- Task: tell a fixed sensor when a turning tray points along its vehicle. One is needed under each end of the tray's driving bar.
- Driving bar: aluminium, 28 mm wide and 16 mm thick. Datum: its underside.
- At each end, 44 mm from the turning axis, an upright hole of 7.98 mm goes right through the bar. A dowel pin fills it from above and has to stop 7 mm deep.
- Sensor: inductive, flush, 12 mm across, range 4 mm on steel. It looks straight up from 3.7 mm below the datum and passes centrally under the hole.
- It must respond to the target and not to the bar.
- The target must never come loose: a safety circuit depends on it.
- Motion: up to 85°/s, with shocks when the tray is braked.
- 200 a year.

An inductive sensor sees steel from much farther away than aluminium. So the target is steel and stands out below the bar, which stays out of range at 3.7 mm.

I turn it from free-cutting steel as a small stepped pin. The head is 12 mm across, like the sensor's face, and 2.5 mm thick. That leaves a gap of 3.7 - 2.5 = 1.2 mm: well inside the 4 mm range, and wide enough not to touch.

The shank uses the hole that is there already. At 8.01 mm it is 0.03 mm larger than the hole and holds by its press fit, with no thread to work loose. It is 9 mm long, so it fills the 16 mm bar up to the point where the dowel should stop, and serves as the dowel's seat. The shank's end has a 0.5 mm chamfer to start it straight, and the head's shoulder stops it against the underside.

CAD program (build123d, mm):

```python
"""Home target. Origin under the driver. It is pressed into a dowel's hole from below, and the dowel stops on it."""

from build123d import *

LEAD_IN = 0.5
DRIVER_T = 16
DRIVER_PIN_DEEP = 7
TARGET_D, TARGET_T, TARGET_SHANK = 12, 2.5, 8.01  # under each end of the driver; one is 1.2 over the home sensor while the tray lies along the body


def outline(plane, points, radius=0):
    """A polygon, its corners rounded."""
    with BuildSketch(plane) as s:
        with BuildLine():
            Polyline(*points, close=True)
        make_face()
        if radius:
            fillet(s.vertices(), radius)
    return s.sketch


def lathe(points):
    """Half section (radius, height) of a round piece."""
    return outline(Plane.XZ, points)


c, r, head, top = LEAD_IN, TARGET_SHANK / 2, TARGET_D / 2, DRIVER_T - DRIVER_PIN_DEEP
with BuildPart() as p:
    revolve(lathe([(0, -TARGET_T), (head, -TARGET_T), (head, 0), (r, 0), (r, top - c), (r - c, top), (0, top)]), Axis.Z)

result = p.part
```
